A milling machine's ram slides by hand through 305 mm on its turret and is then clamped from one side; on the other side a strip must fill the dovetail and take up its play. The gap there is 8.04 mm wide measured level, 31 mm deep and 359 mm long, between iron flanks sloping at 55 degrees; two level M12 set screws with flat tips 8.5 mm across reach it 75 mm before and behind the turret's axis, 20 mm below the turret's top. With the ram fully out, its dovetail ends 66 mm behind that axis and 2 kN of cutting pushes sideways 704 mm ahead of it; the strip must not travel with the ram, and 2,500 a year are needed.

The ram moves only for setting up, so a parallel strip pushed by two screws will do, and no taper has to be ground. It is milled from iron bar, 8 mm thick measured level and 358 mm long, just inside the turret's ends. Both faces are ground to run on the iron flanks.

Each screw gets a 12.2 mm pocket with an upright floor, since a level screw would otherwise meet the slope on one edge and slide up it. The pockets also keep the strip in place when the ram moves.

The load is heavy. From cutting alone, with the rear end of the dovetail, lengthened as asked below, leaning on the far flank 86 mm behind the axis, the front screw can see 2 kN x (704 + 86) / (75 + 86) = 9.8 kN, or about 170 MPa on the 57 mm² of its tip, which cast iron takes well in compression. Under the tip's middle 5 mm of iron remains. At the pocket's lower edge it is only 0.7 mm, so the ram's flank must lie directly behind it. At the front screw it always does. At the rear one, a dovetail that ends 66 mm behind the axis fails to over the last 15 mm of the ram's way out: it ends up 9 mm ahead of that screw's middle, which then presses the strip against nothing. The ram's designer is therefore asked to lengthen the dovetail by 20 mm at the rear, where the ram's tail has room for it. It then ends 86 mm behind the axis and covers the pocket with 5 mm to spare. The strip and its pockets suit the longer dovetail as they are.

The part in FreeCAD (millimetres):

```python
"""Ram gib, with a pocket for the tip of each set screw. The origin lies on the turret's axis, level with the turret's top; x points the way the ram slides out."""

from math import radians, tan

import FreeCAD as App
import Part
from FreeCAD import Vector

WAY_H = 30
WAY_ANGLE = 55
WAY_PLAY = 0.04
WAY_SLOPE = 1 / tan(radians(WAY_ANGLE))
RAM_WAY = 62
TURRET_HALF = (180, 128)
RAM_LOCKS = (-75, 75)
RAM_LOCK_Z = -20
RAM_GIB_T = 8


def way_half(root, height):
    return root + height * WAY_SLOPE


RAM_GIB_TIP = -81

half = TURRET_HALF[0] - 1


def side(depth, t):
    return Vector(-half, -way_half(RAM_WAY, depth) - WAY_PLAY - t, -depth)


corners = [side(0.5, 0), side(0.5, RAM_GIB_T), side(WAY_H + 0.9, RAM_GIB_T), side(WAY_H + 0.9, 0)]
gib = Part.Face(Part.makePolygon(corners + corners[:1])).extrude(Vector(2 * half, 0, 0))
pockets = [Part.makeCylinder(12.2 / 2, 12, Vector(x, RAM_GIB_TIP, RAM_LOCK_Z), Vector(0, -1, 0)) for x in RAM_LOCKS]

result = gib.cut(pockets)
Part.show(result)
```
